Needed: 1,000 a year, two to a car. The part joins the end wall of a steel lid to an aluminium chassis floor, and guides the lid into place as it is lowered blind.

Measure from the line where the wall's inner face meets the floor's top; distances inward and sideways from the car's centreline, in mm.

- Wall: 0.76 DC01 steel, perforated all over with 3 mm holes, 6.3 apart in staggered rows, and painted after the part is on it.
- Floor: 1.9 thick, starting 0.6 inward, and flat as far as 12.9 inward, where a bead 3.7 high crosses it. It has a slot 22.6 wide on the centreline, from 7.3 to 10.3 inward, and two 4.2 holes 7.0 inward, 20.5 to each side.
- M3 x 6 screws come up through those holes, and the part must offer them a thread.
- A circuit board's edge stands 14.6 inward, 6 above the floor.
- Nothing may hang more than 14 below the floor's top.
- The car, 1.4 kg, gets picked up by its lid.

An angle does the joining: a leg 13 mm high and 54 mm wide for spot welds to the wall, and a foot 11.5 mm deep on the floor. It is DC01 like the lid, so the two weld well, and 1.21 mm thick to hold clinch nuts for the M3 screws. Each weld goes midway between three of the wall's holes, where there is solid metal for a spot 4.2 mm across.

The guide comes from the same blank. The middle of the foot is cut free and folded down as a tab 22 mm wide, with 0.3 mm of play at each side of the slot. Its last 4 mm taper to 17 mm, so the lid may be 2.5 mm out sideways and still find its way. It reaches 6.5 mm below the floor's top, so its full width passes right through the 1.9 mm sheet.

Two 3 mm reliefs part the tab from the feet, so that it folds without dragging them. Each foot keeps 13 mm of width round its 4.2 mm nut hole.

The model, in OpenSCAD:

```openscad
// Cover bracket. The heel of the angle is the origin.

$fn = 96;
eps = 0.01;

SIDES = [-1, 1];
RELIEF_W = 3;
CLINCH_HOLE_D = 4.2;

BRACKET_T = 1.21;
BRACKET_W = 54;
BRACKET_LEG = 13;
BRACKET_FOOT = 11.5;
BRACKET_HOLE_X = 7;
BRACKET_HOLE_Y = 20.5;

TAB_X = 8.5;
TAB_W = 22;
TAB_L = 6.5;
TAB_LEAD = 4;
TAB_TAPER = 2.5;
TAB_RELIEF_X = 5.5;

t = BRACKET_T;
leg = BRACKET_LEG;
foot = BRACKET_FOOT;
fold = TAB_X - BRACKET_T;

// Points of an arc about [c, c]
function arc(c, r, from, to) =
    let (n = $fn / 4)
    [for (i = [0:n]) let (a = from + (to - from) * i / n) [c + r * cos(a), c + r * sin(a)]];

// Section of a square fold, inner radius t, with its heel at the origin
module fold_section(along_x, along_y) {
    polygon(concat(
        [[along_x, 0], [along_x, t]],
        arc(2 * t, t, 270, 180),
        [[t, along_y], [0, along_y]],
        arc(2 * t, 2 * t, 180, 270)
    ));
}

module angle() {
    rotate([90, 0, 0])
        linear_extrude(BRACKET_W, center = true)
            mirror([1, 0])
                fold_section(foot, leg);
}

module foot_cutouts() {
    translate([-fold - foot, -(TAB_W + RELIEF_W) / 2])
        square([foot, TAB_W + RELIEF_W]);
    for (k = SIDES) {
        translate([-TAB_RELIEF_X, k * (TAB_W + RELIEF_W) / 2])
            hull()
                for (x = [RELIEF_W / 2, foot - RELIEF_W / 2])
                    translate([-x, 0])
                        circle(d = RELIEF_W);
        translate([-BRACKET_HOLE_X, k * BRACKET_HOLE_Y])
            circle(d = CLINCH_HOLE_D);
    }
}

// Outline of the tab, seen along x
module tab_outline() {
    polygon([
        [-TAB_W / 2, t + eps],
        [-TAB_W / 2, -TAB_L + TAB_LEAD],
        [-TAB_W / 2 + TAB_TAPER, -TAB_L],
        [TAB_W / 2 - TAB_TAPER, -TAB_L],
        [TAB_W / 2, -TAB_L + TAB_LEAD],
        [TAB_W / 2, t + eps]
    ]);
}

// Folded down from the foot
module tab() {
    intersection() {
        translate([-fold - 2 * t, 0, t])
            rotate([90, 0, 0])
                linear_extrude(TAB_W + 2 * eps, center = true)
                    mirror([0, 1])
                        fold_section(2 * t + eps, t + TAB_L + eps);
        translate([-foot, 0, 0])
            rotate([90, 0, 90])
                linear_extrude(foot)
                    tab_outline();
    }
}

union() {
    difference() {
        angle();
        translate([0, 0, -eps])
            linear_extrude(t + 2 * eps)
                foot_cutouts();
    }
    tab();
}
```
